- Keeps fingers and splashes away from the live tabs of a mains inlet, 100 to 240 V. If it is metal, it must be earthed.
- The inlet sits in an upright side frame, above a flat top cover. Datum: the frame's inner face (x inward), the inlet's centre line (y to the rear), the top cover (z up).
- Inlet body: 27.1 mm wide, z = 6.5 to 53.5 mm. Its tabs end at x = 14 mm.
- The wires come up through a 25 mm grommet at x = 26, y = 9 mm, which stands 2 mm high.
- Two earthed M3 posts end at x = 40 mm: at y = -20, z = 46 mm and at y = 21, z = 9 mm.
- 150 a year, each fitted from above once the inlet is wired.
- Wiped with 70% ethanol.

Frame and top cover close two sides of the space round the inlet. This part closes the other four: a web on the posts, with flanges to the top, front and rear. The open underside lets it drop over the finished wiring.

It is 60 mm wide, 55.8 mm high and 41.3 mm deep. The web's inner face rests on the posts, 26 mm from the live tabs, which leaves the wires room to bend down to the grommet. The top flange passes 1 mm above the inlet's body. Gaps of 0.2 mm at the frame and the top cover are too narrow for a finger.

The folded sheet alone would let splashes in. Where the folds meet, each upper corner of the web has a hole about 1.5 mm square, with an open seam behind it, and the gap at the frame lies right over the inlet. So once the cover is fitted, a 3 mm bead of neutral-cure silicone closes both corners, their seams and the joint along the frame, at the top, front and rear. It withstands wiping with ethanol, but needs about a day to cure first. Whoever takes the cover off has to cut the bead, and lay a new one afterwards. The gap at the top cover can stay open, as it lies 14 mm below the tabs.

Aluminium sheet of 1.5 mm can be earthed through its two screws. The powder coat insulates, so serrated washers under the heads have to bite through it. 5052-H32 takes the three folds at a radius of one thickness. Laser cutting and folding suit 150 a year.

CAD program (build123d, mm):

```python
"""Inlet cover, drawn where it sits in the machine: the brief's datum is at (307, 170, 475), and its x runs toward -X."""

from collections import namedtuple
from build123d import *

UP = (0, 0, 1)
LEFT = (-1, 0, 0)
RIGHT = (1, 0, 0)
FRONT = (0, -1, 0)
BACK = (0, 1, 0)
CUT = Mode.SUBTRACT
CLEARANCE = {3: 3.4, 4: 4.5, 5: 5.5, 6: 6.6}
CAP_HEAD = {3: 5.5, 4: 7, 5: 8.5, 6: 10}
SHEET = 1.5  # covers; bent at a radius of one thickness
HALF_W = 307
BEAM_Z = (311, 475)
BOX_X, BOX_Y, BOX_TOP = 265.5, (140, 200), 531  # over the mains inlet
Screws = namedtuple("Screws", "kind d length places")


def on(point, way=UP, along=None):
    """A place at the point, with its z axis toward way and its x axis toward along."""
    return Location(Plane(point, x_dir=along or (BACK if way[0] else RIGHT), z_dir=way))


def screws(kind, d, length, way, points):
    """A set of screws or dowels: where their heads seat, and the side that they go in from."""
    return Screws(kind, d, length, [on(p, way) for p in points])


def topping(posts, t=SHEET, kind="Button screw", length=6):
    """The screws that hold a sheet on a set of standoffs."""
    return Screws(kind, 3, length, [p * Pos(Z=posts.length + t) for p in posts.places])


BOX_POSTS = screws("Standoff", 3, 40, LEFT, [(HALF_W, 150, 521), (HALF_W, 191, 484)])


def block(xs, ys, zs, mode=Mode.ADD, r=0, axis=Axis.Z):
    """A box between limits (one number: that far to both sides), its edges along the axis rounded to r."""
    limits = [sorted(v) if isinstance(v, (tuple, list)) else (-v, v) for v in (xs, ys, zs)]
    box = Solid.make_box(*[b - a for a, b in limits], Plane([a for a, _ in limits], RIGHT, UP))
    add(box.fillet(r, box.edges().filter_by(axis)) if r else box, mode=mode)


def rod(d, zs, places=(Pos(),), mode=Mode.ADD):
    """A cylinder between two heights at each place."""
    with Locations(*places), Locations((0, 0, sum(zs) / 2)):
        Cylinder(d / 2, abs(zs[1] - zs[0]), mode=mode)


def bore(d, zs, places=(Pos(),)):
    rod(d, zs, places, CUT)


def clear_for(*groups, sunk=0):
    """Clearance holes with their countersinks or counterbores, for heads that seat so deep."""
    for g in groups:
        bore(CLEARANCE[g.d], (-g.length, 0), g.places)
        if g.kind == "Sunk screw":
            with Locations(*g.places), Locations((0, 0, sunk)):
                Cone(0, 1.12 * g.d + sunk, 1.12 * g.d + sunk, align=(Align.CENTER, Align.CENTER, Align.MAX), mode=CUT)
        elif sunk:
            bore(CAP_HEAD[g.d] + 0.5, (0, sunk), g.places)


def folded(xs, ys, zs, base, flanges, t=SHEET):
    """A sheet on the base side of a box, with flanges folded onto other sides: {side: length}."""
    limits, k = [sorted(v) if isinstance(v, (tuple, list)) else [-v, v] for v in (xs, ys, zs)], [abs(c) for c in base].index(1)

    def inset(sides, by):
        return [[lo + by * any(s[i] < 0 for s in sides), hi - by * any(s[i] > 0 for s in sides)] for i, (lo, hi) in enumerate(limits)]

    def slab(box, side, start, end):
        i = [abs(c) for c in side].index(1)
        return [sorted(limits[i][side[i] > 0] - side[i] * v for v in (start, end)) if j == i else box[j] for j in range(3)]

    block(*slab(inset(flanges, 2 * t), base, 0, t))
    for side, length in flanges.items():
        block(*slab(slab(inset(flanges, t + 0.2), side, 0, t), base, 2 * t, length or limits[k][1] - limits[k][0]))
        bend, along = slab(slab(inset(flanges, 2 * t), side, 2 * t, 2 * t), base, 2 * t, 2 * t), Vector(base).cross(Vector(side))
        start, width = Vector(*[v[c < 0] for v, c in zip(bend, along)]), max(b - a for a, b in bend)
        outer, inner = [Solid.make_cylinder(r, width, Plane(start, base, along), 90) for r in (2 * t, t)]
        add(outer - inner)


with BuildPart() as cover:  # once fitted, its upper corners, their seams and the joint at the frame are sealed with silicone
    folded((BOX_X, HALF_W - 0.2), BOX_Y, (BEAM_Z[1] + 0.2, BOX_TOP), LEFT, {UP: 0, FRONT: 0, BACK: 0})
    clear_for(topping(BOX_POSTS))

result = cover.part
```
